- White front panel of a toy robot's body. It carries the controls and half of each neck and shoulder bearing.
- Datum: floor under the axle's middle; y back, z up, mm.
- Head: rests at z 67.6. Neck 18 x 16, with a 24 x 22 flange whose top is at z 65.2. Loads: 110 N down, 90 N up, shared with the back panel.
- Back panel: meets at y 0; its screw tubes end at (±17, -8, 60).
- Skirt: surrounds the panel; its 2.2 thick lugs have their fronts at (±17, -26.5, 24.5).
- Arms: 9 mm pegs on axes through (±37.5, 0, 62), rising 10° outward. An 11 mm collar bears 7.2 inward of that point; a 9 x 1 O-ring sits at 10.4. A 10.8 mm flange, screwed to the peg's end at 12.3, keeps the arm in against a 90 N pull.
- Drop-shaped button: radii 10.6 at z 40.7 and 4 at z 49.7, flange front at y -30.2.
- Light: 5.5 across at z 61, with two ears, 9 x 2.6 overall, whose fronts are at y -27.6. Microphone boot: 8 across, 3.8 long, at z 19.5, front at y -37.4.
- Circuit board: front at y -26, holes at x ±16, z 35.
- Screws: thread-forming, 2.3; 8 long for back panel and skirt, 6 long for the board.
- 100,000 yearly.

Button, light, microphone, neck and arms all meet in this panel, so I let one moulding locate them. ABS at 2.2 mm gives a clean white face and takes thread-forming screws in six bosses.

The head's weight and the 110 N come down on the roof. Webs standing on the two upper bosses carry it, with a rib on each side of the neck's flange. The opening is 18.3 mm wide for the 18 mm neck, so the head can't turn.

Each shoulder is half a 9.2 mm bore with a seat for the collar. A groove 10.6 mm across squeezes the O-ring by 0.2 mm, and that friction holds the arm.

A raised collar guides the button with 0.25 mm play all round. The microphone's socket is 7.7 mm, so the 8 mm boot grips by itself, behind a 5 x 1.5 mm slot. The panel's edge lies on a cone and draws straight forward. It is 0.1 mm clear of the skirt at the bottom, and the gap narrows to 0.04 mm where the panel meets the back one.

The part in FreeCAD (millimetres):

```python
"""Chest."""

import math
import FreeCAD as App
import Part
from FreeCAD import Vector

DEPTH = 81
WALL = 2.2
DRAFT = 1  # shells, degrees
FINE = 0.7  # draft of bosses, ribs and bores
LIP, LIP_PLAY = 1.4, 0.1  # tongue on the front halves, rebate in the rear ones
PILOT_D = 1.85
BOSS_D = 5
NECK_W, NECK_D, NECK_FLANGE, NECK_Z = 18, 16, 3, 62.8  # a square collar, so that it can't turn
HEM_Z, FLOOR_Z, FLOOR_R, TOP_Z = 6.2, 3, 37, 67.5
BELL = [(41, -10), (DEPTH / 2, HEM_Z), (40, 19), (39, 30), (36.8, 42), (33.3, 54), (31.4, 60), (29.8, 64), (26.5, 67), (19, 68.5)]  # radius, height
AXLE_Z = 27.5
FENDER_R, FENDER_X, FENDER_BLEND = 23, 43.7, 5
SEAM_APEX_Y, SEAM_Y = 25, -40  # a white panel sits in a cone, from an apex at the first depth through its edge at the second
BIB_SEAM = 45, [(0, 13), (14, 12.8), (24, 14.5), (30.5, 21), (34.5, 32), (43, 45), (58, 58), (87, 69)]  # the apex's height, and the edge
PANEL_GAP = 0.1
OPENING_R = 35  # in the floor, for the base
TORSO_SCREWS, ROOF_WEB = [(-17, 60), (17, 60)], 1.3
BODY_JOINT_Y = -8
BIB_SCREWS, BIB_Y = [(-17, 24.5), (17, 24.5)], -26.5  # front of the skirt's two brackets
BUTTON_Z = 40.7
BUTTON_R = 10.6
BUTTON_TIP_Z = 49.7
BUTTON_TIP_R = 4
BUTTON_Y = -30.2
BUTTON_PLAY = 0.25
DOT_Z, DOT_D = 61, 5.5
DOT_Y, DOT_EARS = -27.6, (9, 2.6)
MIC_Z, MIC_SLOT = 19.5, (5, 1.5)
MIC_Y = -37.4
BOOT_D = 8
BOOT_L = 3.8
CHEST_BOARD_Y, CHEST_BOARD_SCREWS = -26, [(-16, 35), (16, 35)]
SHOULDER_X = 37.5
SHOULDER_Z = 62
SHOULDER_TILT = 10
PEG_D = 9
SHOULDER_BORE = 9.2
COLLAR_D = 11
SHOULDER_SEAT = -7.2
RING_AT = -10.4
SHOULDER_PAD = -12.2
RING_CORD, RING_SQUEEZE, GROOVE_W = 1, 0.2, 1.3  # the friction ring lies on the peg, in a groove of the bore
SLEEVE_D = 9.8
SIDES = (-1, 1)
X, Y, Z = Vector(1, 0, 0), Vector(0, 1, 0), Vector(0, 0, 1)


def tan(degrees):
    return math.tan(math.radians(degrees))


def rod(start, end, d, taper):
    """A round bar, d across at its start, that widens toward its end by the taper."""
    way = Vector(*end) - Vector(*start)
    return Part.makeCone(d / 2, d / 2 + way.Length * tan(taper), way.Length, Vector(*start), way)


def pilot(start, end, d=PILOT_D):
    """The cored hole of a thread-forming screw."""
    return rod(start, end, d, -FINE)


def line(start, end):
    return Part.LineSegment(start, end).toShape()


def arc(start, middle, end):
    return Part.Arc(start, middle, end).toShape()


def spline(points):
    curve = Part.BSplineCurve()
    curve.interpolate(points)
    return curve.toShape()


def slot(start, end, d, normal):
    """The outline of a slot, d wide, between the centres of its two ends."""
    way = end - start
    way = way * (d / 2 / way.Length)
    left = normal.cross(way)
    return Part.Wire([
        arc(start + left, start - way, start - left), line(start - left, end - left),
        arc(end - left, end + way, end + left), line(end + left, start + left)])


def front_slot(y, z, size, grow=0.0):
    """The outline of a level slot of that overall size, at that depth, grown all round."""
    reach = (size[0] - size[1]) / 2
    return slot(Vector(-reach, y, z), Vector(reach, y, z), size[1] + 2 * grow, Y)


def bar(xs, zs, y, depth, taper):
    """A rectangular bar from y toward the front, that narrows by the taper."""
    wires = []
    for ahead in (0, depth):
        grow = -ahead * tan(taper)
        x0, x1, z0, z1 = xs[0] - grow, xs[1] + grow, zs[0] - grow, zs[1] + grow
        corners = [Vector(x, y - ahead, z) for x, z in ((x0, z0), (x1, z0), (x1, z1), (x0, z1), (x0, z0))]
        wires.append(Part.makePolygon(corners))
    return Part.makeLoft(wires, True, True)


def trim(shape, point, outward):
    """The shape with a flat cut on a front half, with its draft."""
    beyond = Part.makeBox(300, 300, 100, Vector(-150, -150, 0))
    beyond.Placement = App.Placement(point, App.Rotation(Z, outward + Vector(0, -tan(DRAFT), 0)))
    return shape.cut(beyond)


def slab(y0, y1):
    return Part.makeBox(160, y1 - y0, 180, Vector(-80, y0, -20))


def inset_points(curve, inset, count):
    """Points that lie inset to the left of a curve in the XY plane."""
    points = []
    for k in range(count + 1):
        u = curve.getParameterByLength(curve.Length * k / count)
        tangent = curve.tangentAt(u)
        points.append(curve.valueAt(u) + Vector(-tangent.y, tangent.x, 0) * inset)
    return points


def wall_y(room, x, z):
    """Where the front wall of a room lies, straight ahead of a place."""
    ahead = line(Vector(x, 0, z), Vector(x, -80, z)).common(room)
    return min(v.Y for v in ahead.Vertexes)


def half_shell(clip, room):
    """The front half of a hollow skin, with a tongue."""
    shell = body_skin(0).cut(slab(0, 80))
    shell = shell.fuse(clip.common(slab(-1, LIP))).removeSplitter()
    return shell.cut(room)


def with_bosses(shell, clip, room, places, tip_y):
    """The shell with screw bosses that grow from its wall back to tip_y, cored down to the wall."""
    for x, z in places:
        shell = shell.fuse(rod((x, tip_y, z), (x, -45, z), BOSS_D, FINE).common(clip))
        shell = shell.cut(pilot((x, tip_y, z), (x, wall_y(room, x, z) + 0.2, z)))
    return shell.removeSplitter()


def bell(inset):
    points = inset_points(spline([Vector(r, z, 0) for r, z in BELL]), inset, 40)
    side = [Vector(0, p.x, p.y) for p in points]
    top, bottom = Vector(0, 0, side[-1].z), Vector(0, 0, side[0].z)
    outline = Part.Wire([spline(side), line(side[-1], top), line(top, bottom), line(bottom, side[0])])
    return Part.Face(outline).revolve(Vector(0, 0, 0), Z, 360)


def hem_cone(inset):
    """The cone that turns the skirt in, from its hem to its floor."""
    slope = (DEPTH / 2 - FLOOR_R) / (HEM_Z - FLOOR_Z)
    bottom = FLOOR_R - slope * FLOOR_Z - inset * math.hypot(1, slope)
    cone = Part.makeCone(bottom, bottom + slope * 80, 80)
    return cone.rotated(Vector(0, 0, 0), Z, 90)


def body_skin(inset):
    """The bell with a fender blended in toward each wheel; its flats have the draft of a front half."""
    fender = Part.makeCylinder(FENDER_R - inset, 110, Vector(0, 0, -55))
    fender.Placement = App.Placement(Vector(0, 0, AXLE_Z), App.Rotation(Y, 90) * App.Rotation(Z, 90))
    skin = bell(inset).fuse(fender).removeSplitter()
    edges = [e for e in skin.Edges if abs(e.CenterOfMass.x) > 20 and isinstance(e.Curve, Part.BSplineCurve)]
    skin = skin.makeFillet(FENDER_BLEND + inset, edges)
    skin = skin.cut(slab(1 - BODY_JOINT_Y, 80))
    for side in SIDES:
        skin = trim(skin, Vector(side * (FENDER_X - inset), 0, 0), Vector(side, 0, 0))
    skin = trim(skin, Vector(0, 0, TOP_Z - inset), Vector(0, 0, 1))
    skin = trim(skin, Vector(0, 0, FLOOR_Z + inset), Vector(0, 0, -1))
    return skin.common(hem_cone(inset))


def shoulder(side):
    """A shoulder's frame: z along its axis and outward, x toward the front."""
    tilt = math.radians(SHOULDER_TILT)
    turn = App.Rotation(
        Vector(0, -1, 0), Vector(math.sin(tilt), 0, -side * math.cos(tilt)),
        Vector(side * math.cos(tilt), 0, math.sin(tilt)), "ZXY")
    return App.Placement(Vector(side * SHOULDER_X, 0, SHOULDER_Z), turn)


def body_room():
    room = body_skin(WALL)
    for side in SIDES:  # a pad round each shoulder's bore
        corners = [(-5, side * 6.3), (20, side * 6.8), (20, -side * 12), (-5, -side * 12), (-5, side * 6.3)]
        pad = Part.Face(Part.makePolygon([Vector(x, y, 0) for x, y in corners])).extrude(Vector(0, 0, 10))
        place = shoulder(side) * App.Placement(Vector(0, 0, SHOULDER_PAD), App.Rotation(Y, DRAFT))
        room = room.cut(pad.transformed(place.toMatrix()))
    return room


def body_openings():
    """One half of the openings for neck, shoulders, axle and base."""
    half = (NECK_W + 0.3) / 2
    openings = [bar((-half, half), (TOP_Z - 4, TOP_Z + 4), WALL, NECK_D / 2 + WALL + 0.1, DRAFT)]
    for side in SIDES:
        for d, start, end in (  # the bore, the seat of the arm's collar, and the friction ring's groove
                (SHOULDER_BORE, SHOULDER_PAD - 1, 0), (COLLAR_D + 0.4, SHOULDER_SEAT, 0),
                (PEG_D + 2 * (RING_CORD - RING_SQUEEZE), RING_AT - GROOVE_W / 2, RING_AT + GROOVE_W / 2)):
            outline = slot(Vector(-6, 0, start), Vector(0, 0, start), d, Z)
            bore = Part.Face(outline).extrude(Vector(0, 0, end - start))
            openings.append(bore.transformed(shoulder(side).toMatrix()))
    reach = FENDER_X + 1
    axle = slot(Vector(-reach, 0, AXLE_Z), Vector(-reach, 6, AXLE_Z), SLEEVE_D + 0.2, X)
    openings.append(Part.Face(axle).extrude(Vector(2 * reach, 0, 0)))
    base = slot(Vector(0, 0, 0), Vector(0, 6, 0), 2 * OPENING_R, Z)
    openings.append(Part.Face(base).extrude(Vector(0, 0, FLOOR_Z + WALL + 1)))
    return openings


def body_shell(clip, room):
    """One half of the whole body, from which the skirt and the white panel are cut."""
    shell = half_shell(clip, room)
    for opening in body_openings():
        shell = shell.cut(opening)
    return shell


def seam_cone(seam, grow):
    """The cone in which a white panel sits, so that its edge meets the skirt's squarely."""
    height, edge = seam
    points = [(-x, z) for x, z in edge[:0:-1]] + edge
    curve = spline([Vector(x, z, 0) for x, z in points])
    rim = [Vector(p.x, SEAM_Y, p.y) for p in inset_points(curve, -grow, 40)]
    apex, wires = Vector(0, SEAM_APEX_Y, height), []
    for size in (0.3, 1.15):
        low = [apex + (p - apex) * size for p in rim]
        high = [apex + (Vector(p.x, SEAM_Y, 200) - apex) * size for p in (rim[-1], rim[0])]
        wires.append(Part.Wire([spline(low), line(low[-1], high[0]), line(high[0], high[1]), line(high[1], low[0])]))
    return Part.makeLoft(wires, True, True)


def drop(grow, y, depth, taper):
    """The button's drop-shaped outline, grown all round, from y toward the front."""
    lean = math.asin((BUTTON_R - BUTTON_TIP_R) / (BUTTON_TIP_Z - BUTTON_Z))
    out = Vector(math.cos(lean), 0, math.sin(lean))
    wires = []
    for ahead in (0, depth):
        r = BUTTON_R + grow - ahead * tan(taper)
        tip_r = BUTTON_TIP_R + grow - ahead * tan(taper)
        low = Vector(0, y - ahead, BUTTON_Z) + out * r
        high = Vector(0, y - ahead, BUTTON_TIP_Z) + out * tip_r
        low_left, high_left = Vector(-low.x, low.y, low.z), Vector(-high.x, high.y, high.z)
        wires.append(Part.Wire([
            arc(low_left, Vector(0, y - ahead, BUTTON_Z - r), low),
            line(low, high),
            arc(high, Vector(0, y - ahead, BUTTON_TIP_Z + tip_r), high_left),
            line(high_left, low_left)]))
    return Part.makeLoft(wires, True, True)


def roof_webs(y):
    """From that depth to the wall, they stand on the upper screws' bosses and carry the roof on which the helmet sits."""
    skin = body_skin((WALL + LIP_PLAY) / 2 + 0.3)
    webs = []
    for x, z in TORSO_SCREWS:
        low = z + BOSS_D / 2 - 0.6
        web = bar((x - ROOF_WEB / 2, x + ROOF_WEB / 2), (low, low + 6), y, 25, -FINE)
        webs.append(web.common(skin))
    return webs


def make_chest():
    clip = body_skin((WALL + LIP_PLAY) / 2)
    room = body_room()
    chest = body_shell(clip, room).common(seam_cone(BIB_SEAM, -PANEL_GAP))
    for web in roof_webs(BODY_JOINT_Y - 0.5):
        chest = chest.fuse(web)
    rib_skin = body_skin(WALL - 0.5)
    for side in SIDES:  # under the roof, on each side of the neck's flange
        x = side * (NECK_W + 2 * NECK_FLANGE + ROOF_WEB + 0.8) / 2
        rib = bar((x - ROOF_WEB / 2, x + ROOF_WEB / 2), (NECK_Z, NECK_Z + 6), -0.3, 28, -FINE)
        chest = chest.fuse(rib.common(rib_skin))
    chest = chest.fuse(drop(BUTTON_PLAY + 1.3, BUTTON_Y, 12, -DRAFT).common(clip))  # the collar that guides the button
    chest = chest.removeSplitter()
    chest = chest.cut(drop(BUTTON_PLAY, BUTTON_Y, 14, DRAFT))
    pad = Part.makeLoft([  # for the indicator's ears
        front_slot(DOT_Y, DOT_Z, DOT_EARS), front_slot(DOT_Y - 6, DOT_Z, DOT_EARS, 6 * tan(DRAFT))], True, True)
    chest = chest.fuse(pad.common(clip))
    chest = chest.cut(rod((0, DOT_Y + 2, DOT_Z), (0, -45, DOT_Z), DOT_D + 0.15, -FINE))
    socket = rod((0, MIC_Y + BOOT_L, MIC_Z), (0, -45, MIC_Z), BOOT_D + 2, FINE)  # the microphone's socket
    chest = chest.fuse(socket.common(clip)).removeSplitter()
    chest = chest.cut(rod((0, MIC_Y, MIC_Z), (0, MIC_Y + BOOT_L + 1, MIC_Z), BOOT_D - 0.3, FINE))
    chest = chest.cut(Part.Face(front_slot(MIC_Y + 1, MIC_Z, MIC_SLOT)).extrude(Vector(0, -6, 0)))
    chest = with_bosses(chest, clip, room, TORSO_SCREWS, BODY_JOINT_Y)
    chest = with_bosses(chest, clip, room, CHEST_BOARD_SCREWS, CHEST_BOARD_Y)
    return with_bosses(chest, clip, room, BIB_SCREWS, BIB_Y)


result = make_chest()
Part.show(result)
```
